This plate hangs the inner side of a robot's thigh on its hip pin. Quantity: two a year.

Measure down from the pin's axis, and sideways from the face toward the body plate. The pin's flanged bearing is 10 x 22 x 6, with a flange of 25 x 1.5 on the body's side. The thigh is a 25 mm square tube that starts at 43 mm; its side wall lies 18 mm from the datum face. Two M4 screws with 6 mm dowels join it at 58 and 71 mm. A pulley of 38 mm radius turns on the same pin, from 7 to 19 mm from the datum face.

The pulley's 1.6 mm rope leaves its underside with its centre at 35 mm radius and runs to a drum of 17.5 mm radius, 118 mm behind at hip height. The thigh swings 48° each way, until this part's long edges meet rubber buffers centred 64 mm down. The body plate is 0.5 mm away, so nothing may stand out. The bearing carries about 900 N.

The pulley sits between this cheek and the line of the tube, so the cheek has to stand off. It is 6 mm thick round the pin and grows by a 12 mm step lower down, which reaches the tube. I mill it from 6061 in one piece; a loose packing block would add a second joint for the torque to cross.

The step's corner decides its shape. With the thigh 48° back, a square corner at 53 mm would cut into the rope's line. An 8 mm chamfer leaves 2.2 mm between metal and rope.

The eye has a 16 mm radius, 5 mm of metal round the bearing. The flange is sunk into a 1.5 mm recess, and the screws are countersunk 0.1 mm under the face, because the body plate is so near. The strap is 25 mm wide like the tube, and its straight edges meet the buffers. Two 4 mm holes lie beside the screws.

CAD program (FreeCAD, mm):

```python
"""Inner hip cheek. Its step makes room for the hip pulley."""

import math

import FreeCAD as App
import Part
from FreeCAD import Vector

CLEAR = {3: 3.2, 4: 4.3, 5: 5.3, 6: 6.4}
LEAD_IN = 0.3
KNEE_PULLEY_BEARING = (10, 22, 6, 13.8, 14.4)  # 6900, static rating 1.27 kN
HIP_BEARING = KNEE_PULLEY_BEARING  # F6900, the same with a flange
HIP_BEARING_FLANGE = (25, 1.5)  # diameter, width
SEAT_PRESS = 0.01  # M7 in aluminium
HIP_SEAT = HIP_BEARING[1] - SEAT_PRESS
FLANGE_SEAT_D = HIP_BEARING_FLANGE[0] + 0.2
TUBE = 25
TUBE_START = 43
PLUG_L = 34
PLUG_HOLES = (6, 15, 28)  # from the tube's end
HIP_SCREWS = [TUBE_START + h for h in PLUG_HOLES[1:]]
DOWEL_HOLE = (6, 2.5)  # reamed: diameter, depth in a cheek or yoke
CHEEK_L = TUBE_START + PLUG_L
CHEEK_R = 16
HIP_CHEEK_T = 6
HIP_STEP = (12, 53, 8)  # height, start, chamfer that clears the rope
HIP_CHEEK_HOLES = (4, 8.5, 64.5)  # diameter, to each side, along
SINK_D = 9.2  # for ISO 10642 M4
Z = Vector(0, 0, 1)
NZ = Vector(0, 0, -1)


def both_sides(points):
    """The corners of an outline that is symmetric about its upright axis, from those on its right."""
    return [Vector(x, y, 0) for x, y in [*points, *((-x, y) for x, y in reversed(points))]]


def hole(shape, mouths, way, d, depth, lead=0):
    """Plain holes from their mouths along way, with a lead-in."""
    for mouth in mouths:
        shape = shape.cut(Part.makeCylinder(d / 2, depth, Vector(*mouth), way))
        if lead:
            shape = shape.cut(Part.makeCone(d / 2 + lead, d / 2, lead, Vector(*mouth), way))
    return shape


def cheek_outline():
    """A strap with a round eye at the joint."""
    # centre of the fillet between the eye and the strap's right side
    x = TUBE / 2 + CHEEK_R
    y = -math.sqrt((2 * CHEEK_R) ** 2 - x ** 2)
    half = math.atan2(-y, x) / 2
    p = both_sides([
        (TUBE / 2, -CHEEK_L),
        (TUBE / 2, y),
        (x - CHEEK_R * math.cos(half), y + CHEEK_R * math.sin(half)),
        (x / 2, y / 2),
    ])
    curves = [
        Part.LineSegment(p[0], p[1]),
        Part.Arc(p[1], p[2], p[3]),
        Part.Arc(p[3], Vector(0, CHEEK_R, 0), p[4]),
        Part.Arc(p[4], p[5], p[6]),
        Part.LineSegment(p[6], p[7]),
        Part.LineSegment(p[7], p[0]),
    ]
    return Part.Face(Part.Wire([c.toShape() for c in curves]))


def hip_step_outline():
    _, start, c = HIP_STEP
    p = both_sides([(TUBE / 2, -CHEEK_L), (TUBE / 2, -start - c), (TUBE / 2 - c, -start)])
    return Part.Face(Part.makePolygon([*p, p[0]]))


step = HIP_STEP[0]

d, off, at = HIP_CHEEK_HOLES
cheek = cheek_outline().extrude(NZ * HIP_CHEEK_T)
cheek = cheek.fuse(hip_step_outline().extrude(NZ * (HIP_CHEEK_T + step))).removeSplitter()
cheek = hole(cheek, [(0, 0, 0)], NZ, FLANGE_SEAT_D, HIP_BEARING_FLANGE[1])
cheek = hole(cheek, [(0, 0, -HIP_BEARING_FLANGE[1])], NZ, HIP_SEAT, HIP_CHEEK_T, LEAD_IN)
cheek = hole(cheek, [(0, -a, 0) for a in HIP_SCREWS], NZ, CLEAR[4], HIP_CHEEK_T + step, (SINK_D - CLEAR[4]) / 2)
cheek = hole(cheek, [(0, -a, -HIP_CHEEK_T - step) for a in HIP_SCREWS], Z, *DOWEL_HOLE)
cheek = hole(cheek, [(x, -at, 0) for x in (-off, off)], NZ, d, HIP_CHEEK_T + step)

result = cheek
Part.show(result)
```
